- Speed knob on top of a bench mixer, turned with two fingers, often in gloves.
- Datum: the housing's top face, on the potentiometer's axis.
- Shaft: 6 mm, ending 12 mm above the datum; a flat, 4.5 across, runs along its last 7 mm.
- Around the shaft: a nut 10 across flats and 2 high, and a raised ring 20 across and 3 high that keeps spills from the hole. Drips must not fall inside the ring.
- A speed mark is sunk in the housing from a radius of 18.75 outward, and must stay visible.
- Turning takes up to 20 N mm; users push against the end stops with 100.
- It goes on by hand and must stay on.
- 3,000 a year; ethanol wipes.

With the mark starting at 18.75, a 31 mm diameter leaves it in view and still gives gloved fingers a good grip. The skirt begins 2 mm above the housing, 1 mm below the top of the ring, so drips fall outside it.

The knob is moulded in ABS and cored from below to 2 mm walls, since a solid one would sink. It is 12 high, and the shaft's end meets the underside of its top. A hub with 1.4 walls carries a D-shaped bore, 0.1 clear of the shaft all round. Three small ribs in it stand 0.1 into the shaft's outline; they crush as the knob is pushed on, and so take up the tolerances without glue or a screw.

A groove 2.5 wide and 0.6 deep, opposite the flat, runs out to the rim as the pointer. The sides have 2° of draft.

The model, in CadQuery:

```python
"""Knob, upright on the shaft's axis; z = 0 is the skirt's lower edge, 2 mm above the housing's top face."""

import math
import cadquery as cq

LEAST_DRAFT = 0.6  # degrees, in the D bore
KNOB_D = 31
KNOB_H = 12
KNOB_WALL, KNOB_HUB, KNOB_PLAY = 2, 1.4, 0.1
CRUSH, CRUSH_R, CRUSH_L = 0.1, 0.4, 3.5  # three ribs in the D bore bite the 6 mm shaft
POT_SHAFT = 6
POT_FLAT = 4.5
POT_FLAT_L = 7


def tan(degrees):
    return math.tan(math.radians(degrees))


def cone(radius, height, rounding):
    """Upright cone with 2 degrees of draft and a rounded top edge."""
    return (
        cq.Workplane("XZ")
        .polyline([(0, 0), (radius, 0), (radius - height * tan(2), height), (0, height)])
        .close()
        .revolve(360, (0, 0, 0), (0, 1, 0))
        .faces(">Z")
        .edges()
        .fillet(rounding)
    )


def knob_form():
    pointer = (
        cq.Workplane("XY", origin=(0, -12, KNOB_H))
        .slot2D(2 * 8 + 2.5, 2.5, 90)
        .extrude(-0.6)
    )
    return cone(KNOB_D / 2, KNOB_H, 1.5).cut(pointer)


def d_section(plane, wall):
    """The shaft's D, grown by wall."""
    radius = POT_SHAFT / 2 + wall
    flat = POT_FLAT - POT_SHAFT / 2 + wall
    x = math.sqrt(radius**2 - flat**2)
    return plane.moveTo(-x, flat).threePointArc((0, -radius), (x, flat)).close()


def d_prism(wall, length, taper):
    """Drafted D, from the knob's ceiling down."""
    top = d_section(cq.Workplane("XY", origin=(0, 0, inside)), wall)
    return d_section(top.workplane(offset=-length), wall - length * tan(taper)).loft()


inside = KNOB_H - KNOB_WALL
knob = knob_form().cut(cone(KNOB_D / 2 - KNOB_WALL, inside, 0.8))

# hub and D bore
knob = knob.union(d_prism(KNOB_PLAY + KNOB_HUB, POT_FLAT_L - 0.5, 1))
knob = knob.cut(d_prism(KNOB_PLAY, POT_FLAT_L, -LEAST_DRAFT))

ribs = (
    cq.Workplane("XY", origin=(0, 0, inside))
    .polarArray(POT_SHAFT / 2 + CRUSH_R - CRUSH, 210, 120, 2)
    .circle(CRUSH_R)
    .extrude(-CRUSH_L)
)
flat_rib = (
    cq.Workplane("XY", origin=(0, 0, inside))
    .center(0, POT_FLAT - POT_SHAFT / 2 + CRUSH_R - CRUSH)
    .circle(CRUSH_R)
    .extrude(-CRUSH_L)
)

result = knob.union(ribs).union(flat_rib)
```
